This carriage body joins guide, belt and table on a linear axis. Datum: top of the guide blocks, mid-carriage.

- Blocks: two, 32 mm wide, 42.5 mm apart; four M3 each on 20 mm along × 25 mm across.
- Channel: 49 mm wide, from −14 to 8.8 mm; then a 25 mm slot up to 19 mm.
- Belt plate: 20 mm wide, seated at 10.9 mm, two M3 at ±5 mm across.
- Table: 76 mm long, seated at 24 mm; four M3 on 28.5 × 38 mm, 4 mm dowels at (7, −19) and (−7, 19).
- Belt clamp: spans the carriage at 24 mm, four M3 on 43 × 28 mm.
- Magnet: 10 × 5 mm, facing sideways at −6.5 mm.
- End buffers: 12 mm, at 6.5 mm height, 1.7 kN in a crash.

Belt pull is up to 420 N. Build 900 a year.

The body must be wide inside the channel, narrow in the slot and wide again under the table. That section is awkward to mill but simple to extrude, so it is 6063-T6, cut to the table's 76 mm.

In the slot, a 24 mm neck holds a 20.4 mm channel for the belt plate. That leaves cheeks only 1.8 mm thick; the belt clamp, screwed across the top, ties them together. Wings 46 mm wide and 4.5 mm thick take table, clamp and dowels.

Below, the 8 mm sole takes the buffers' blow. Skirts 6 mm thick leave room for the magnet's 5 mm pocket. The sole is milled flat with a 3 mm high reference edge, so both blocks line up. The wing tops are milled too. Block screws go in from above through 6 mm counterbores, which also cut through wings and cheeks, with 4.5 mm of metal under their heads.

The part in build123d (millimetres):

```python
"""Slider."""

import math
from build123d import *

CLEAR = {3: 3.4, 4: 4.5, 5: 5.5}
COUNTERBORE = {3: 6.0, 4: 8.0, 5: 9.5}
HEAD_SUNK = {3: 3.6, 4: 4.2, 5: 5.2}
LEAD_IN = 0.5
WIDTH = 55.0
SEAT_Z = 32.0
DIE_R = 0.4
SKIM = 0.5  # stock on a face that is milled true
AXIS_Z = 39.0
BELT_PITCH = 5.0
TEETH = 32
PITCH_LINE = 0.57
TRAVEL_A_TURN = TEETH * BELT_PITCH
PULLEY_R = round(TRAVEL_A_TURN / (2 * math.pi) - PITCH_LINE, 1)
BLOCK_W = 32.0
BLOCK_TOP = 16.0
BLOCK_HOLES = {"C": (20.0, 25.0), "H": (25.0, 25.0)}
BLOCK_PITCH = {"C": 42.5, "H": 117.0}
BUFFER_L = 20.0
OVERRUN = 2.0  # from the end of the stroke to the buffer
TABLE_L = 76.0
TABLE_Z = 67.5
ROW_PITCH = 38.0
FIXING_PITCH = 28.5
SLIDER_Z = SEAT_Z + BLOCK_TOP
WING_W, WING_T, NECK_W, CHANNEL_W = 46.0, 4.5, 24.0, 20.4
SOLE_T, SKIRT_IN, SKIRT_H, SOLE_UNDER_HEAD = 8.0, 34.0, 13.0, 4.5
LEDGE_H = 3.0
SEAT_SPARE = 0.5
MAGNET_T = 5.0
MAGNET_Z = -6.5
MAGNET_HOLE = 10.1
GRIP_T = 5.0
GRIP_SCREWS = 10.0
GRIP_Z = AXIS_Z + PULLEY_R - GRIP_T
EAR_PITCH = (43.0, 28.0)
DOWEL_D = 4.0
DOWEL_X = 7.0
DOWEL_SLIP = 0.03
BEAM_L = 860.0
X_STROKE = 640.0
SLIDER_L = {"C": TABLE_L, "H": BEAM_L - X_STROKE - 2 * (OVERRUN + BUFFER_L)}  # C is this part, H a longer carriage
DOWN = (Align.CENTER, Align.CENTER, Align.MAX)
ON_BASE = (Align.CENTER, Align.MIN)


def grid(dx, dy, cx=0.0, cy=0.0):
    """Four places round a centre."""
    return [(cx - dx / 2, cy - dy / 2), (cx + dx / 2, cy - dy / 2), (cx + dx / 2, cy + dy / 2), (cx - dx / 2, cy + dy / 2)]


def both_sides(half):
    """A whole outline from its right half."""
    return half + [(-x, y) for x, y in reversed(half)]


def sink(d, depth):
    """A flat-bottomed hole down from the current locations."""
    Cylinder(d / 2, depth, align=DOWN, mode=Mode.SUBTRACT)


def counterbored(size, through, sunk=None):
    sink(CLEAR[size], through)
    sink(COUNTERBORE[size], sunk or HEAD_SUNK[size])


def mouth(d, lead=LEAD_IN):
    """The 90 degree lead-in or countersink of a hole."""
    Cone(d / 2, d / 2 + lead, lead, align=DOWN, mode=Mode.SUBTRACT)


FIXINGS = grid(FIXING_PITCH, ROW_PITCH)
DOWELS = [(side * DOWEL_X, -side * ROW_PITCH / 2) for side in (-1, 1)]
BLOCK_SCREWS = {size: [spot for side in (-1, 1) for spot in grid(*BLOCK_HOLES[size], cx=side * pitch / 2)] for size, pitch in BLOCK_PITCH.items()}
GRIP_HOLES = [(0, -GRIP_SCREWS / 2), (0, GRIP_SCREWS / 2)]
EARS = grid(*EAR_PITCH)
SLIDER_H = TABLE_Z + WING_T - SLIDER_Z
MAGNET_SEAT = Plane((0, -WING_W / 2, MAGNET_Z), (1, 0, 0), (0, -1, 0))


def slider_section(milled=True):
    """Sole and skirts for the guide blocks, two cheeks that rise past the belt, and wings for the table. Sole, reference edge and wings are milled."""
    floor, top, ledge = GRIP_Z - SLIDER_Z, SLIDER_H + SKIM, BLOCK_W / 2 - SKIM
    half = [(SKIRT_IN / 2, -SKIRT_H), (WING_W / 2, -SKIRT_H), (WING_W / 2, SOLE_T), (NECK_W / 2, SOLE_T), (NECK_W / 2, SLIDER_H - WING_T),
            (WING_W / 2, SLIDER_H - WING_T), (WING_W / 2, top), (CHANNEL_W / 2, top), (CHANNEL_W / 2, floor)]
    with BuildSketch() as section:
        Polygon(*both_sides(half), (-SKIRT_IN / 2, -SKIM), (ledge, -SKIM), (ledge, -LEDGE_H), (SKIRT_IN / 2, -LEDGE_H), align=None)
        fillet(section.vertices(), DIE_R)
        if milled:
            with Locations((BLOCK_W / 2, 0)):
                Rectangle(BLOCK_W + SEAT_SPARE, SKIRT_H, align=(Align.MAX, Align.MAX), mode=Mode.SUBTRACT)
            with Locations((0, SLIDER_H)):
                Rectangle(WIDTH, 2 * SKIM, align=ON_BASE, mode=Mode.SUBTRACT)
    return section.sketch


size = "C"

with BuildPart() as part:
    extrude(Plane.YZ * slider_section(), SLIDER_L[size] / 2, both=True)
    with Locations((0, 0, SLIDER_H)):
        with Locations(*BLOCK_SCREWS[size]):
            counterbored(3, SLIDER_H, SLIDER_H - SOLE_UNDER_HEAD)
        with Locations(*FIXINGS, *EARS):
            sink(3, WING_T)
        with Locations(*DOWELS):
            sink(DOWEL_D + DOWEL_SLIP, WING_T)
            mouth(DOWEL_D + DOWEL_SLIP, DIE_R)
        with Locations(*GRIP_HOLES):
            sink(3, SLIDER_H)
    with Locations(MAGNET_SEAT):
        sink(MAGNET_HOLE, MAGNET_T)

result = part.part
```
